- Closes the rear cable opening of a robot's base and carries its sockets and a circuit board.
- Datum: centre of the base's flat face, x across, y up. Opening: x ±170, y -90 to 88. Face available: 400 × 240 mm.
- M6 threads in the base at (±184, ±104), (0, ±104) and (±184, 0), under a soft gasket on 2 mm spacers.
- Two sockets at x -128 and -58, y 0: bodies 33 × 110 mm pass through, flanges are 43 × 140, four M4 screws each at ±16, ±65 from the centre.
- Board behind, centred at (85, 0), on M4 spacers at ±64.5 both ways.
- Hand access to the board: at least 80 × 70 mm round (85, 20), closed by a lid with M4 screws at ±50, ±46 from there.
- One M6 earth stud on the back.
- Plugs are pushed and pulled by hand; water jets outside.
- Yearly need: 400.

Everything here is a flat pattern of openings, so the plate is laser-cut from S235 steel, tapped and powder coated. The coating insulates and clogs threads, so all threads are plugged for it, and a spot 20 mm across stays bare round the earth thread on the back. No tool is needed at 400 a year.

Thickness follows from the threads. At 6 mm an M4 screw gets one and a half diameters of thread in the plate itself, so sockets and lid need no nuts behind. It also keeps the plate stiff between gasket screws up to 184 mm apart.

The outline is 392 × 232 mm with R8 corners, which leaves 12 mm from screw centre to edge. The socket windows are 35 × 112, 1 mm clear all round. The access window is 88 × 78 with R6 corners.

Screws for the board pass through 4.5 mm holes from the front, and those for the base through 6.6 mm holes. The M6 earth thread sits at (-12, -60), in the free strip between sockets and board.

The four board holes and the earth thread go right through the plate, inside the gasket and outside the lid, and the M4 threads go through as well; left open, they would let water jets in. So the heads of the board screws are bedded in sealant, and the front end of the earth thread is closed with it; the stud makes its contact on the bare spot at the back. The M4 screws of sockets and lid are fitted with a soft thread sealant, which is renewed whenever they have been out.

The part in build123d (millimetres):

```python
"""Connector plate. x and y are those of the base's face; z = 0 is the plate's back, which the spacers hold 2 mm off that face."""

import math
from typing import NamedTuple
from build123d import *

DRAFT = 1.5  # degrees, the default of boss; this plate's holes are cut with 0
PITCH = {3: 0.5, 4: 0.7, 5: 0.8, 6: 1, 8: 1.25, 10: 1.5, 12: 1.75, 16: 2, 22: 1.5}
X, Y, Z = Vector(1, 0, 0), Vector(0, 1, 0), Vector(0, 0, 1)


def sin(a):
    return math.sin(math.radians(a))


def cos(a):
    return math.cos(math.radians(a))


def tan(a):
    return math.tan(math.radians(a))


def corners(x, y):
    return [(x, y), (-x, y), (-x, -y), (x, -y)]


def facing(out, x=0, y=0, z=0):
    """A plane through a point that looks along an axis. Its own x is the piece's x, or y where it looks along x."""
    return Plane((x, y, z), x_dir=Y if abs(out.X) > 0.5 else X, z_dir=out)


def revolved(profile, plane=Plane.XY):
    """A profile of (radius, height) points turned about the plane's normal."""
    points = [p for k, p in enumerate(profile) if math.dist(p, profile[k - 1]) > 1e-6]
    return Solid.revolve(Face(Wire.make_polygon([plane.from_local_coords((r, 0, h)) for r, h in points])), 360, Axis(plane.origin, plane.z_dir))


def boss(plane, r, height, draft=DRAFT):
    return revolved([(0, 0), (r, 0), (r - height * tan(draft), height), (0, height)], plane)


def tangents(circles, inset=0):
    """The straights of an outline that runs anticlockwise round circles (u, v, r); a negative r is a hollow."""
    lines = []
    for (u0, v0, r0), (u1, v1, r1) in zip(circles, circles[1:] + circles[:1]):
        a = math.degrees(math.atan2(v1 - v0, u1 - u0) - math.acos((r0 - r1) / math.hypot(u1 - u0, v1 - v0)))
        lines.append(((u0 + (r0 - inset) * cos(a), v0 + (r0 - inset) * sin(a)), (u1 + (r1 - inset) * cos(a), v1 + (r1 - inset) * sin(a)), a))
    return lines


def point(axis, u, v, level):
    return Vector({"x": (level, u, v), "y": (u, level, v), "z": (u, v, level)}[axis])


def outline(circles, axis="z", level=0, inset=0):
    """The sketch of such an outline, square to an axis."""
    lines, edges = tangents(circles, inset), []
    for k, (u, v, r) in enumerate(circles):
        (_, start, a), (end, onward, b) = lines[k - 1], lines[k]
        middle = a + (b - a) % 360 / 2 if r > 0 else a - (a - b) % 360 / 2
        crown = (u + (r - inset) * cos(middle), v + (r - inset) * sin(middle))
        edges.append(Edge.make_three_point_arc(*(point(axis, *p, level) for p in (start, crown, end))))
        edges.append(Edge.make_line(point(axis, *end, level), point(axis, *onward, level)))
    return Face(Wire(edges))


def oblong(u0, u1, v0, v1, r):
    return [(u1 - r, v1 - r, r), (u0 + r, v1 - r, r), (u0 + r, v0 + r, r), (u1 - r, v0 + r, r)]


PANEL_SCREWS = [*corners(184, 104), (0, 104), (0, -104), (184, 0), (-184, 0)]


class Sheet(NamedTuple):
    """A flat blank: outline, round holes (x, y, d), windows, and tapped holes (x, y, thread)."""
    thickness: float
    shape: list
    holes: list
    windows: list = ()
    taps: list = ()

    def threads(self):
        return [{"male": False, "d": d, "pitch": PITCH[d], "from": [x, y, self.thickness], "to": [x, y, 0]} for x, y, d in self.taps]


def sized(points, d, dx=0, dy=0):
    return [(x + dx, y + dy, d) for x, y in points]


POWER_SOCKET_X, SIGNAL_SOCKET_X, BOARD_X, SERVICE_Y, EARTH_XY = -128, -58, 85, 20, (-12, -60)
SOCKET_SCREWS, SERVICE_SCREWS, BOARD_SCREWS = corners(16, 65), corners(50, 46), corners(64.5, 64.5)  # size 24B housings
PANEL_OUTLINE = oblong(-196, 196, -116, 116, 8)
SERVICE_WINDOW = oblong(-44, 44, -39, 39, 6)
# powder stays out of the threads and off the earth stud's seat; sealant closes the board's holes and all threads at assembly
CONNECTOR_PLATE = Sheet(6, PANEL_OUTLINE, sized(PANEL_SCREWS, 6.6) + sized(BOARD_SCREWS, 4.5, BOARD_X),
                        [*(oblong(x - 17.5, x + 17.5, -56, 56, 2) for x in (POWER_SOCKET_X, SIGNAL_SOCKET_X)), [(BOARD_X + u, SERVICE_Y + v, r) for u, v, r in SERVICE_WINDOW]],
                        [*sized(SOCKET_SCREWS, 4, POWER_SOCKET_X), *sized(SOCKET_SCREWS, 4, SIGNAL_SOCKET_X), *sized(SERVICE_SCREWS, 4, BOARD_X, SERVICE_Y), (*EARTH_XY, 6)])
sheet = CONNECTOR_PLATE

with BuildPart() as piece:
    extrude(outline(sheet.shape), sheet.thickness, Z)
    for window in sheet.windows:
        extrude(outline(window), sheet.thickness, Z, mode=Mode.SUBTRACT)
    add([boss(facing(Z, x, y), d / 2, sheet.thickness, 0) for x, y, d in (*sheet.holes, *sheet.taps)], mode=Mode.SUBTRACT)

result = piece.part
```
